This band wraps a vehicle's nose, carries its plastic skin, lamps and sensors, and comes off with them. 100 a year; spray, sun.

In mm; x from the centreline, positive to the vehicle's left, height from the floor, depth behind the band's face.
- Skin inside: 902 wide, 1.5 ahead; 25 x 120 tapes, lying level, at x ±125, height 493, and x 0, ±220, height 230.
- Deck top at 484: M6 at x 0, ±250, depth 54.
- Bumper: M8 at ±215, ±295, height 180, backed by a beam; 2 kN. Lead, 9 mm, at x 0.
- Radar at x 0, height 361: 56 square view, M5 studs ±43.
- Horn studs: M5 at -138, -72, height 262.
- Lamp boards: M3 at ±196, heights 299, 423; ±275.5, heights 293, 429. Cables at ±125, height 361.
- Fascia: M5 at ±140, heights 296, 426; it grows in the sun.
- Wheel axis: depth 394.5, height 222; 240 radius free.
- Side sill: from depth 159, above 345.

The band holds many light things in exact places, so one laser-cut sheet carries all their holes. It is 2 mm DC01, which bends readily and takes clinched studs and standoffs. The bumper's 2 kN only squeezes the sheet against the beam behind it.

The sheet wraps the nose with 110 mm corners, 899 wide, from height 142 to 476. Its ends are cut to 244 mm round the wheel axis, which clears the tyre; above height 343 they stop at depth 157.5, just ahead of the sill.

Three tabs, 80 wide, fold back onto the deck, so the band hangs in place before its screws go in. Between them two lands rise to height 506 and back the upper tapes over their whole area.

The radar looks through a 56 mm square opening, because steel would blind it. The fascia's M5 screws get 6.6 mm holes, which leave 0.8 mm each way for growth.

It is powder coated dark, with contact places masked.

The part in build123d (millimetres):

```python
"""Front valance. x runs to the vehicle's left, y rearward with the band's face at y = -749.5, z up from the floor."""

from build123d import *

BOTH = (1, -1)  # left, right
CLEAR = {3: 3.4, 4: 4.5, 5: 5.5, 6: 6.6, 8: 9, 10: 11, 12: 13}  # clearance holes by thread
AXLE_Y, AXLE_Z = 355, 222
BODY_X, BODY_FRONT, BODY_REAR, BODY_R = 455, -755, 715, 110
SKIN = 4
ARCH_R = 238
SILL_Z = 142
FASCIA_Z = 361
LAMP_X = 253
DECK_Z = 480
DECK_T = 4
DECK_TOP = DECK_Z + DECK_T
TAPE_T = 1.5
TAPED_X = BODY_X - SKIN - TAPE_T
TAPED_FRONT = BODY_FRONT + SKIN + TAPE_T
TAPED_REAR = BODY_REAR - SKIN - TAPE_T
TAPE_X = (-220, 0, 220)
END_TAPES = [(s * 125, 493) for s in BOTH] + [(x, 230) for x in TAPE_X]
SHEET_T = 2
FRONT_IN, REAR_IN = TAPED_FRONT + SHEET_T, TAPED_REAR - SHEET_T
BEAM_Z = 180
BUMPER_BOLTS = (-295, -215, 215, 295)
CONTACT_WAY = 10
END_TAB, LAND, END_SCREWS, END_SCREW_IN, VALANCE_END = 80, 126, (-250, 0, 250), 52, 540
SILL_HALF, SILL_STEP = 590, 345
STANDOFF_HOLE = 4.2
SENSOR_STUD = 5
SIGNAL_HOLE = 16


def block(x0, x1, y0, y1, z0, z1):
    """A box between two corners, to be added to or cut from a piece."""
    return Solid.make_box(abs(x1 - x0), abs(y1 - y0), abs(z1 - z0), Plane((min(x0, x1), min(y0, y1), min(z0, z1))))


def outline(points, radius=0):
    """A polygon; a third number gives a corner its own radius."""
    face = Face(Wire.make_polygon([p[:2] for p in points]))
    for x, y, *own in points:
        if r := (own[0] if own else radius):
            face = face.fillet_2d(r, [face.vertices().sort_by_distance((x, y, 0))[0]])
    return face if face.normal_at().Z > 0 else -face


def prism(face, plane, start, end):
    """A flat outline laid on a plane and drawn out along its normal."""
    return Solid.extrude(plane.offset(start) * face, plane.z_dir * (end - start))


def grid(dx, dy, x=0, y=0):
    """The corners of a rectangle of holes."""
    return [(x + i * dx / 2, y + j * dy / 2) for i in BOTH for j in BOTH]


def holes(d, points, plane=Plane.XY, start=-20, end=20):
    """Round holes at points of a plane, between two depths."""
    return [Solid.make_cylinder(d / 2, end - start, Plane(plane.from_local_coords((x, y, start)), plane.x_dir, plane.z_dir)) for x, y in points]


def cut(*tools):
    add([solid for tool in tools for solid in (tool if isinstance(tool, list) else [tool])], mode=Mode.SUBTRACT)


def strip(points, t, r=None):
    """The section of a bent sheet, t thick to the left of the points; r is the inner bend radius (a third number gives a bend its own)."""
    line = [Vector(*p[:2]) for p in points]
    normals = [Vector(-(b - a).Y, (b - a).X).normalized() for a, b in zip(line, line[1:])]
    near, far = [], []
    for k, p in enumerate(line):
        m, n = normals[max(k - 1, 0)], normals[min(k, len(normals) - 1)]
        q, turn = p + (m + n) * (t / (1 + m.dot(n))), m.cross(n).Z
        inner = points[k][2] if len(points[k]) > 2 else r or t
        near.append((p.X, p.Y, inner + t * (turn > 0) if abs(turn) > 1e-6 else 0))
        far.append((q.X, q.Y, inner + t * (turn < 0) if abs(turn) > 1e-6 else 0))
    return outline(near + far[::-1])


def rounded(w, h, r, x=0, y=0):
    return outline([(x - w / 2, y - h / 2), (x + w / 2, y - h / 2), (x + w / 2, y + h / 2), (x - w / 2, y + h / 2)], r)


UNITS = {
    "Drive battery": (250, 110, 170, 0, [(-80, 140, 18), (80, 140, 18)]),
    "Control battery": (190, 84, 170, 0, [(-60, 140, 12), (60, 140, 12)]),
    "Motor controller": (180, 110, 60, 9, [(-70, 32, 20), (-35, 32, 12), (0, 32, 14), (35, 32, 12), (70, 32, 20)]),
    "Servo driver": (110, 50, 36, 5, [(-40, 16, 10), (-2, 16, 10), (19, 16, 10), (40, 16, 10), (-21, 16, 10)]),
    "AC charger": (280, 200, 90, 28, [(-90, 35, 22), (0, 35, 18), (90, 35, 12)]),
    "Drive converter": (240, 160, 70, 12, [(-80, 28, 16), (0, 28, 18), (80, 28, 12)]),
    "Control converter": (160, 100, 55, 8, [(-45, 22, 14), (45, 22, 14)]),
    "Battery master": (150, 90, 36, 0, [(-45, 18, 14), (0, 18, 14), (45, 18, 14), (22, 18, 10)]),
    "Charge controller": (150, 90, 36, 0, [(-45, 18, 14), (0, 18, 14), (45, 18, 14), (22, 18, 10), (-22, 18, 10)]),
    "Safety relay": (110, 70, 50, 0, [(x, 20, 12) for x in (-45, 15, 45, -15, 0, 30, -30)]),
    "Fuse box": (90, 110, 45, 0, [(x, 20, 10) for x in (-35, -21, -7, 7, 21, 35)]),
    "Fan hub": (70, 50, 25, 0, [(x, 12, 8) for x in (24, 12, 0, -12, -24)]),
    "Chiller": (480, 140, 200, 40, [(-215, 30, 19), (215, 30, 19), (0, 12, 14)]),
    "Radar": (70, 70, 24, 0, [(0, 13, 10)]),
    "Camera": (40, 40, 28, 0, [(0, 16, 10)]),
    "Horn": (50, 50, 30, 0, [(0, 16, 10)]),
    "Radio": (110, 70, 30, 0, [(x, 15, 12) for x in (0, 40, 20, -20, -40)]),
    "Smoke detector": (60, 60, 36, 0, [(0, 15, 10)]),
    "Insulation monitor": (70, 56, 30, 0, [(-24, 15, 10), (0, 15, 10), (24, 15, 10)]),
    "Precharge unit": (70, 56, 40, 4, [(-24, 15, 10), (0, 15, 10), (24, 15, 10)]),
}
UNITS["Output monitor"] = UNITS["Insulation monitor"]
EAR = 16


def unit_holes(name):
    length, width = UNITS[name][:2]
    return grid(length + EAR, width - 24) if width > 70 else [(s * (length + EAR) / 2, 0) for s in BOTH]


RADAR_WINDOW = (56, 56, 6)


def sensor_holes(name, x, z):
    return [(x + dx, z) for dx, _ in unit_holes(name)]


HORN_AT = (-105, 262)
END_ROWS = (FRONT_IN + END_SCREW_IN, REAR_IN - END_SCREW_IN)


def arches():
    """Wider than the skin's: the tyre's tread passes here on a bump."""
    return holes(2 * (ARCH_R + 6), [(s * AXLE_Y, AXLE_Z) for s in BOTH], Plane.YZ, -BODY_X, BODY_X)


def valance(end, *openings):
    """The dark steel band that carries nose or tail, and comes off with it; end: the y of its face."""
    way = 1 if end < 0 else -1
    wrap = strip([(-TAPED_X, -way * VALANCE_END), (-TAPED_X, end), (TAPED_X, end), (TAPED_X, -way * VALANCE_END)][::way], SHEET_T, BODY_R - SHEET_T)
    tab = strip([(end + way * (END_SCREW_IN + 14), DECK_TOP + SHEET_T), (end, DECK_TOP + SHEET_T), (end, DECK_Z - 20)][::way], SHEET_T)
    with BuildPart() as band:
        add(prism(wrap, Plane.XY, SILL_Z, DECK_Z - 4))
        add([prism(tab, Plane.YZ, x - END_TAB / 2, x + END_TAB / 2) for x in END_SCREWS])
        add([block(x - LAND / 2, x + LAND / 2, end, end + way * SHEET_T, DECK_Z - 20, z + 13) for x, z in END_TAPES[:2]])
        cut(arches(), block(-BODY_X, BODY_X, -SILL_HALF - 2, SILL_HALF + 2, SILL_STEP - 2, DECK_Z), holes(CLEAR[6], [(x, END_ROWS[way < 0]) for x in END_SCREWS], Plane.XY.offset(DECK_TOP)))
        cut(prism(rounded(*RADAR_WINDOW, y=FASCIA_Z), Plane.XZ.offset(-end), -3, 3))
        for d, points in ((CLEAR[8], [(x, BEAM_Z) for x in BUMPER_BOLTS]), (CONTACT_WAY, [(0, BEAM_Z)]), (SENSOR_STUD, sensor_holes("Radar", 0, FASCIA_Z)), *openings):
            cut(holes(d, points, Plane.XZ.offset(-end), -3, 3))
    return band.part


LAMP_HOLES = [(-57, 62), (-57, -62), (22.5, 68), (22.5, -68)]
LAMP_WAY = 125
FASCIA_SCREWS = grid(280, 130)

result = valance(TAPED_FRONT, (STANDOFF_HOLE, [(s * (LAMP_X + x), FASCIA_Z + z) for s in BOTH for x, z in LAMP_HOLES]), (SIGNAL_HOLE, [(s * LAMP_WAY, FASCIA_Z) for s in BOTH]), (SENSOR_STUD, sensor_holes('Horn', *HORN_AT)), (CLEAR[6], [(x, FASCIA_Z + z) for x, z in FASCIA_SCREWS]))
```
